Inside the cabinet of a rail car, all switchgear sits on one removable plate, wired on the bench and then put in through the door opening, which is 341 mm wide and 511 high. From the plate's middle, the cabinet offers four M8 weld studs at x = ±154, z = ±204, with spacers that hold the plate 18 mm off the back wall. At x = ±115, z = ±204, the M8 studs that the cabinet itself hangs on end 3.5 mm behind the plate. Three mounting rails, 284 mm long, are screwed on with M4 at x = ±132, at heights 175, 8 and -164. The devices weigh 6 kg together, and a buffer stop slows the car at 11 m/s² square to the plate. The plate must also be a good earth. 25 a year.

Bare zinc decides the material: galvanised DX51D conducts wherever a serrated nut bites, and needs no paint to be scraped off.

The plate is 336 x 440 mm, so it goes in flat through the door opening with 2.5 mm at each side, and still surrounds the studs. In a buffer stop, devices and plate push with about 95 N. Over the 408 mm between the studs, 2 mm sheet bows by 1.8 mm, far from the wall 18 mm behind and less than the 3.5 mm to the ends of the cabinet's own studs, and sees about 22 MPa.

It is a flat laser-cut blank with no folds. The four stud holes are 11 mm for M8, since stud welding places them only to about a millimetre; flange nuts cover the play. Six 4.5 mm holes take the rails' M4 screws, with nuts behind, because 2 mm gives too little thread. Corners are rounded to 5 mm so they don't scratch the cabinet's coat on the way in.

The part in CadQuery (millimetres):

```python
"""Mounting plate, drawn lying down: the brief's z is y here, and the face that carries the rails is z = 0.

PANEL_Z (the plate's middle) and DIN_Z (the rails) are heights above the floor.
"""

import cadquery as cq

SIDES = (-1, 1)
CLEAR = {3: 3.4, 4: 4.5, 5: 5.5, 6: 6.6, 8: 9, 10: 11, 12: 13.5}
PANEL_W = 336
PANEL_H = 440
PANEL_T = 2
PANEL_Z = 810
PANEL_BOLTS = [(x * 154, z * 204) for z in SIDES for x in SIDES]
STUD_HOLE = 11
DIN_Z = (985, 818, 646)
DIN_SCREW_X = 132
DIN_SCREWS = [(s * DIN_SCREW_X, z - PANEL_Z) for z in DIN_Z for s in SIDES]

plate = (
    cq.Workplane("XY")
    .box(PANEL_W, PANEL_H, PANEL_T, centered=(True, True, False))
    .translate((0, 0, -PANEL_T))
    .edges("|Z")
    .fillet(5)
)
plate = (
    plate.faces(">Z")
    .workplane(origin=(0, 0, 0))
    .pushPoints(PANEL_BOLTS)
    .hole(STUD_HOLE)
    .faces(">Z")
    .workplane(origin=(0, 0, 0))
    .pushPoints(DIN_SCREWS)
    .hole(CLEAR[4])
)

result = plate
```
